- Upright of a travelling column that guides a welding head. Heights are above the foot.
- Foot below; a 10 mm cap above ends at 933. Both are welded on.
- Left face: two rail seats, 25 wide, centred 52 either side of the middle. Limit sensors 18 behind the middle, M3 at 40, 51, 763 and 774; their 4 mm cables run inside.
- Right face: gas valve, M5 at 410, 11 either side of the middle.
- Rear face: connection box, M4 at 239 and 361; cable clamps, M5 at 500, 560 and 720, 26 either side.
- Only the outside can be reached.
- The head's 20 kg hangs at most 300 mm forward and about 170 mm left of the tube's axis. The lift can push 2.4 kN, 80 mm left of the tube's axis.
- The top may move 0.05 mm in welding. 60 a year.

The rail seats' outer edges are 64.5 mm from the middle and need flat metal under them. With 8 mm corners that asks for at least 145 mm of width, so I take 160 × 80 mm S235 box tube and saw it to 923, leaving 10 for the cap.

A 6 mm wall is plenty. Forward, the head's 59 N m moves the top 59,000 × 923²/(2 × 210,000 × 8.62 million) = 0.014 mm. To the left, the tube's weak way, its 33 N m moves the top 33,000 × 923²/(2 × 210,000 × 2.87 million) = 0.023 mm. Together that is 0.027 mm of the 0.05 allowed. A jammed lift gives 192 N m the weak way, about 3 MPa.

The wall also has to take threads, since nobody can reach a nut inside: 6 mm holds M3 to M5. The sensors' cables enter by 13 mm holes at 14 and 800 and leave through the rear face at 385, each with a grommet, so they stay out of the spatter. The rear cable hole is drilled first, to vent the tube while foot and cap are welded on. All other holes are made after welding, when the column has its final shape.

The model, in OpenSCAD:

```openscad
// Column tube.

$fn = 96;
eps = 0.01;

LIMIT_GAP = 10;
SENSOR_SCREWS = [19, 30];  // behind the face of an 18 mm block sensor
COLUMN_W = 80;
COLUMN_D = 160;
COLUMN_WALL = 6;
COLUMN_R = 8;
COLUMN_H = 933;
COLUMN_CAP_T = 10;
COLUMN_FACE = -COLUMN_W / 2;
LIFT = [-60, 540];
SADDLE_Z = 235;
SADDLE_H = 170;
BOSS_H = 44;
LIFT_NUT_FLANGE = 10;
STRIKER_Y = 18;
STRIKER_Z = [-LIFT_NUT_FLANGE, BOSS_H];
SIDES = [-1, 1];
LIFT_SENSORS = [for (i = [0, 1])
    [COLUMN_FACE, STRIKER_Y, SADDLE_Z - SADDLE_H / 2 + LIFT[i] + STRIKER_Z[i] + SIDES[i] * LIMIT_GAP]];
LIFT_SENSOR_HOLES = [for (i = [0, 1]) LIFT_SENSORS[i] + [0, 0, SIDES[i] * 56]];
COLUMN_PORT = [-18, COLUMN_D / 2, 385];
COLUMN_HOLE_D = 13;
VALVE_AT = [COLUMN_W / 2, 0, 410];
VALVE_SCREWS = [-11, 11];
COLUMN_HUB_AT = [0, COLUMN_D / 2, 300];
HUB_SCREWS = [-61, 61];
COLUMN_CLAMP_AT = [0, COLUMN_D / 2, 500];
LEAD_POSTS = [for (z = [560, 720]) [0, COLUMN_D / 2, z]];
CLAMP_SCREWS = [-26, 26];

// Rotations that point a drill into the tube
FROM_RIGHT = [0, -90, 0];
FROM_LEFT = [0, 90, 0];
FROM_BACK = [90, 0, 0];


module rounded_rectangle(w, h, r) {
    offset(r = r) square([w - 2 * r, h - 2 * r], center = true);
}

module box_tube(w, h, wall, r, length) {
    linear_extrude(length)
        difference() {
            rounded_rectangle(w, h, r);
            rounded_rectangle(w - 2 * wall, h - 2 * wall, r - wall);
        }
}

// Holes through one wall, from points on its outer face
module drilled(points, way, d) {
    for (p = points)
        translate(p) rotate(way) translate([0, 0, -eps])
            cylinder(d = d, h = COLUMN_WALL + 2 * eps);
}


difference() {
    box_tube(COLUMN_W, COLUMN_D, COLUMN_WALL, COLUMN_R, COLUMN_H - COLUMN_CAP_T);

    drilled([for (y = VALVE_SCREWS) VALVE_AT + [0, y, 0]], FROM_RIGHT, 5);
    drilled([for (z = HUB_SCREWS) COLUMN_HUB_AT + [0, 0, z]], FROM_BACK, 4);
    for (place = concat([COLUMN_CLAMP_AT], LEAD_POSTS))
        drilled([for (x = CLAMP_SCREWS) place + [x, 0, 0]], FROM_BACK, 5);
    for (i = [0, 1])
        drilled([for (z = SENSOR_SCREWS) LIFT_SENSORS[i] + [0, 0, SIDES[i] * z]], FROM_LEFT, 3);
    drilled(LIFT_SENSOR_HOLES, FROM_LEFT, COLUMN_HOLE_D);
    drilled([COLUMN_PORT], FROM_BACK, COLUMN_HOLE_D);
}
```
